- The only control of a household robot: a round push button that starts and stops it.
- Heights count down from the panel's face, in mm. The button's face lies flush with it.
- It slides in a fixed light ring: bore 11.4 at the face and 11.5 at 3.2 down. Below that step the ring opens to about 14.8.
- Under it stands a tact switch. The plunger is 3.5 across, its top 5.9 down; it travels 0.3 and needs 3.5 N. The switch's body begins 7.4 down.
- The button must not fall out when the robot is turned over, and must never hold the switch down, whatever the tolerances.
- The switch returns it. Light from the ring should not shine through it.
- 50,000 a year.

A flush cap that a switch dome pushes back needs no spring of its own. It is one small moulding in black ABS, which blocks the ring's light.

The cap is 11 mm across, with just under 0.3 mm of play all round in the ring. A flange of 14 mm sits under the ring's step and keeps it captive. The flange's top lies 3.7 mm down and the step 3.2 mm, so there is 0.5 mm of free lift. Stacked tolerances use up that play before they can press the switch.

A stem of about 2 mm reaches down to the plunger at 5.9 mm, so the push stays central. The cap is hollow round the stem, with a 1.5 mm top and a skirt of about 1.2 mm, which keeps these walls thin and even. The stem still spoils the face: its root is 2.2 mm thick, where 60% of the top, 0.9 mm, is the usual limit, so a sink mark is likely in the middle. Before the mould is cut, the round stem must become a cross of two ribs, 2.2 mm across and 0.6 mm thick at the root, which keeps even their crossing, 0.85 mm from corner to corner, within the limit. The face's edge is rounded by 0.4 mm.

CAD program (build123d, mm):

```python
"""Button. The origin is the middle of its face."""

from build123d import *

TOP = 68
BUTTON_D = 11
RING_STEP_Z = 64.8
BUTTON_LIFT = 0.5  # play over the button's flange, so that the switch is never held down
BOARD_T = 1.6
BOARD_Z = 55.5
BOARD_TOP = BOARD_Z + BOARD_T
SWITCH_H = 5

r, step, stem = BUTTON_D / 2, RING_STEP_Z - BUTTON_LIFT - TOP, BOARD_TOP + SWITCH_H - TOP
with BuildPart() as button:
    with BuildSketch(Plane.XZ) as section:
        Polygon((0, 0), (r - 0.06, 0), (r, step), (r + 1.5, step), (r + 1.5, step - 1.2), (r - 1.2, step - 1.2), (r - 1.3, -1.5),
                (1.1, -1.5), (1, stem), (0, stem), align=None)
        fillet(section.vertices().group_by(Axis.Y)[-1].sort_by(Axis.X)[-1], 0.4)
    revolve(axis=Axis.Z)

result = button.part
```
